The stand behind a small walking figure is a bent wire that turns by hand and must then stay put. This part is its hinge and its brake.
- Wire: 2 mm diameter, straight for 6.2 mm either side of the middle. Its two ends meet there with a 1 mm gap, and both must be held.
- Axis: level, and no more than 1.3 mm off a flat sheet wall.
- Two 2 mm rivets fix the part to the wall, 3 mm either side of the middle and 4.5 mm above the axis.
- The floor can turn the wire with 11 N mm while the figure walks. Aim for three times that in friction, without oil or adjustment.
- A cover leaves 8 mm of depth.
- Make 100,000 a year for dry rooms.

The friction has to come from the part's own spring, so it is a band of tempered spring steel, 0.2 mm thick, pierced, blanked, curled over a mandrel and blackened.

The curl wraps 305 degrees round the wire and is made 1.9 mm inside, 0.1 mm tighter than the wire. Opening it by that much bends the strip to about 206,000 × 0.1 × (1/1.05 − 1/1.10) = 890 MPa, which soft sheet would not spring back from. The grip is estimated at 40 N mm, over three times the floor's 11, and is to be tested.

The band is 12 mm wide. That uses nearly all of the 12.4 mm straight length and holds both wire ends. A flat tongue 9 mm long carries the two rivet holes, 2.1 mm across. The empty curl's axis lies 0.2 + 0.95 = 1.15 mm off the wall. The wire opens the curl, and then turns 0.2 + 1 = 1.2 mm off the wall, within the 1.3 allowed.

CAD program (build123d, mm):

```python
"""Prop clip."""

from build123d import *

PROP_D = 2
CLIP_W, CLIP_L, CLIP_T, CLIP_WRAP, CLIP_GRIP = 12, 9, 0.2, 305, 0.1
CLIP_RIVETS = ((-3, 4.5), (3, 4.5))
RIVET_D = 2
PLAY = 0.1
CLIP_R = (PROP_D - CLIP_GRIP) / 2


def both_sides(half):
    """Corners (x, y, radius) of the side toward +x, from the bottom up, and their mirror image."""
    return half + [(-x, y, r) for x, y, r in half[::-1] if x]


def rounded(corners):
    with BuildSketch() as face:
        Polygon(*[(x, y) for x, y, _ in corners], align=None)
        for x, y, r in corners:
            if r:
                fillet(face.vertices().sort_by_distance((x, y, 0))[0], r)
    return face.sketch


def clip_outline():
    """The flat part, which is riveted to the wall at z = 0; y is up, and the curl begins at y = 0, level with the axis."""
    with BuildSketch() as face:
        add(rounded(both_sides([(CLIP_W / 2, 0, 0), (CLIP_W / 2, CLIP_L, 2)])))
        with Locations(*CLIP_RIVETS):
            Circle((RIVET_D + PLAY) / 2, mode=Mode.SUBTRACT)
    return face.sketch


with BuildPart() as part:
    extrude(clip_outline(), CLIP_T)
    with BuildSketch(Plane.XZ):
        Rectangle(CLIP_W, CLIP_T, align=(Align.CENTER, Align.MIN))
    revolve(axis=Axis((0, 0, CLIP_T + CLIP_R), (-1, 0, 0)), revolution_arc=CLIP_WRAP)

result = part.part
```
